- Two ultrasonic sensors look outwards from under the edge of a robot's 4 mm deck; this part hangs one of them.
- Datum: on the deck's underside, midway between two M3 clearance holes 32 mm apart along the rim. The rim, a circle of 200 mm radius, is 12 mm further out; stay inside it.
- M3 screws come from above. A fitter cannot hold nuts below.
- Sensor: board 45 x 20 mm, 9 g, upright, its centre 14.5 mm under the deck. Two 16 mm cans stand 12 mm out from its front.
- Its M2 holes are 40 mm apart, 22.5 mm under the deck.
- On its back, chips stand 1.8 mm high and a socket 11 mm wide, 5 mm high and 8 mm deep sits at the lower edge, its centre 22 mm under the deck.
- 100 a year, indoors.

The sensor weighs 9 g, so handling and threads set the sheet, not load. I bend one 2 mm 5052 blank to an L, 48 mm wide. The foot lies under the deck and points the way the sensor looks, so it covers the cans from above and still ends 5 mm inside the rim at its middle and 3.9 mm at its corners. The wall hangs 27 mm down behind the board.

Two M3 press nuts in the foot take the screws from above. They stand 1.5 mm down and clear the cans by 3 mm.

The wall is tapped M2 in two places, which gives five turns in 2 mm and saves loose nuts. With 3 mm spacers between, the chips keep 1.2 mm from the metal. The socket is deeper than that gap, so a notch 14 mm wide and 9 mm high in the lower edge lets it through, and the plug goes in from behind. Free corners have a 3 mm radius.

The part in CadQuery (millimetres):

```python
"""Sonar bracket. Hangs under z = 0; the foot runs toward -y, the way that the sensor looks.

The wall's back lies on y = 0, so the brief's datum, midway between the M3 holes, is at (0, -16, 0).
"""

import cadquery as cq

CLINCH_HOLE = {3: 4.2, 4: 5.4}
SHEET_T, SHEET_R, CORNER_R = 2, 2, 3
SONAR_W, SONAR_DROP, SONAR_FOOT, SONAR_NOTCH = 48, 27, 23, (14, 9)
SONAR_NUTS = [(-16, -16), (16, -16)]
SONAR_SCREWS = [(-20, -22.5), (20, -22.5)]

bracket = (
    cq.Workplane("YZ", origin=(-SONAR_W / 2, 0, 0))
    .polyline([
        (0, 0),
        (-SONAR_FOOT, 0),
        (-SONAR_FOOT, -SHEET_T),
        (-SHEET_T, -SHEET_T),
        (-SHEET_T, -SONAR_DROP),
        (0, -SONAR_DROP),
    ])
    .close()
    .extrude(SONAR_W)
)
bracket = bracket.edges(cq.selectors.NearestToPointSelector((0, -SHEET_T, -SHEET_T))).fillet(SHEET_R)
bracket = bracket.edges(">Y and >Z").fillet(SHEET_R + SHEET_T)
bracket = bracket.edges("(|Z and <Y) or (|Y and <Z)").fillet(CORNER_R)

bracket = bracket.cut(
    cq.Workplane("XZ")
    .moveTo(0, -SONAR_DROP + SONAR_NOTCH[1] / 2)
    .rect(*SONAR_NOTCH)  # for the sensor's socket
    .extrude(SHEET_T)
)
bracket = bracket.cut(
    cq.Workplane("XZ")
    .pushPoints(SONAR_SCREWS)
    .circle(2 / 2)  # tapped M2
    .extrude(SHEET_T)
)
bracket = bracket.copyWorkplane(cq.Workplane("XY")).pushPoints(SONAR_NUTS).hole(CLINCH_HOLE[3])

result = bracket
```
